A servo tilts a drone's camera cradle directly. The cradle is nylon, too soft for the servo's small toothed shaft, so a coupling is needed between them. Datum: the cradle's side face, outward positive.

- Servo shaft: 25-tooth spline, 5.9 mm outside and 5.4 mm at the root, from 0.7 to 4.5 mm. The servo's body begins at 4.5 mm.
- An M3 screw with a 7 mm washer goes into the shaft's end from inside the cradle.
- Cradle: a 10.3 mm recess, 2.3 mm deep, with a 7.5 mm hole on through. Three 2.2 mm tapping screws on a 16 mm circle, with heads 4.2 mm across and 1.8 mm high.
- Torque 3 N m peak, both ways; side load 20 N.
- 30 a year.

Torque enters on a 5.9 mm spline and has to leave through nylon, so the hub spreads it outward. On the 16 mm circle 3 N m puts 3000 / (3 x 8) = 125 N on each screw.

The flange is 22 mm across and 2 mm thick. A 10 mm spigot, 2 mm long, centres it in the recess. On the outside a 10 mm boss rises to 4.2 mm, which leaves 0.3 mm to the servo's body and clears the screw heads.

The spline is broached through the boss and engages over 3.5 mm. With all 25 teeth sharing, their flanks see about 50 MPa: 3000 / 2.8 over 22 mm². 7075-T6 carries that, where nylon would strip. From the inside a 7.5 mm counterbore stops level with the end of the shaft, so the washer keeps the hub on. The rest is round and is turned from bar.

CAD program (CadQuery, mm):

```python
"""Drive hub."""

import math
import cadquery as cq

WASHER_ROOM = 7.5
LEAD_IN = 0.3
SERVO_UP = 10.4
SERVO_BOSS = 1.6
EAR_T = 2.5
SPLINE_TEETH, SPLINE_D, SPLINE_ROOT, SPLINE_L = 25, 5.9, 5.4, 3.8  # 25-tooth servo spline
SPLINE_TOP = SERVO_UP + SERVO_BOSS + SPLINE_L
YOKE_HALF = 80
YOKE_T = 3
TILT_SPACER = 6
TILT_EARS_X = YOKE_HALF + YOKE_T + TILT_SPACER + EAR_T
CRADLE_HALF = 75
TILT_HUB_D, TILT_HUB_T, TILT_PILOT, TILT_HUB_TOP, TILT_HUB_SCREWS = 22, 2, 10, 4.2, 8
HUB_SEAT = round(TILT_EARS_X - SPLINE_TOP - CRADLE_HALF, 1)  # level with the end of the servo's spline


def polar(r, degrees):
    return (r * math.cos(math.radians(degrees)), r * math.sin(math.radians(degrees)))


def turned(points):
    """Revolves an outline of (radius, z) about z."""
    return cq.Workplane("XZ").polyline(points).close().revolve(360, (0, 0), (0, 1))


def spline_points(play=0.0):
    return [polar((SPLINE_ROOT if k % 2 else SPLINE_D) / 2 + play, k * 180 / SPLINE_TEETH) for k in range(2 * SPLINE_TEETH)]


HUB_SCREWS = [polar(TILT_HUB_SCREWS, 90 + 120 * k) for k in range(3)]


def hub_profile(boss):
    return [(boss / 2 - LEAD_IN, TILT_HUB_TOP), (boss / 2, TILT_HUB_TOP - LEAD_IN), (boss / 2, TILT_HUB_T), (TILT_HUB_D / 2, TILT_HUB_T), (TILT_HUB_D / 2, 0),
            (TILT_PILOT / 2, 0), (TILT_PILOT / 2, LEAD_IN - TILT_HUB_T), (TILT_PILOT / 2 - LEAD_IN, -TILT_HUB_T)]


hub = turned([(0, TILT_HUB_TOP), *hub_profile(TILT_PILOT), (0, -TILT_HUB_T)])
spline = cq.Workplane("XY").polyline(spline_points(0.02)).close().extrude(TILT_HUB_TOP, both=True)
screws = cq.Workplane("XY").pushPoints(HUB_SCREWS).circle(1.2).extrude(TILT_HUB_TOP, both=True)
washer = cq.Workplane("XY", origin=(0, 0, HUB_SEAT)).circle(WASHER_ROOM / 2).extrude(-(HUB_SEAT + TILT_HUB_T))

result = hub.cut(spline).cut(screws).cut(washer)
```
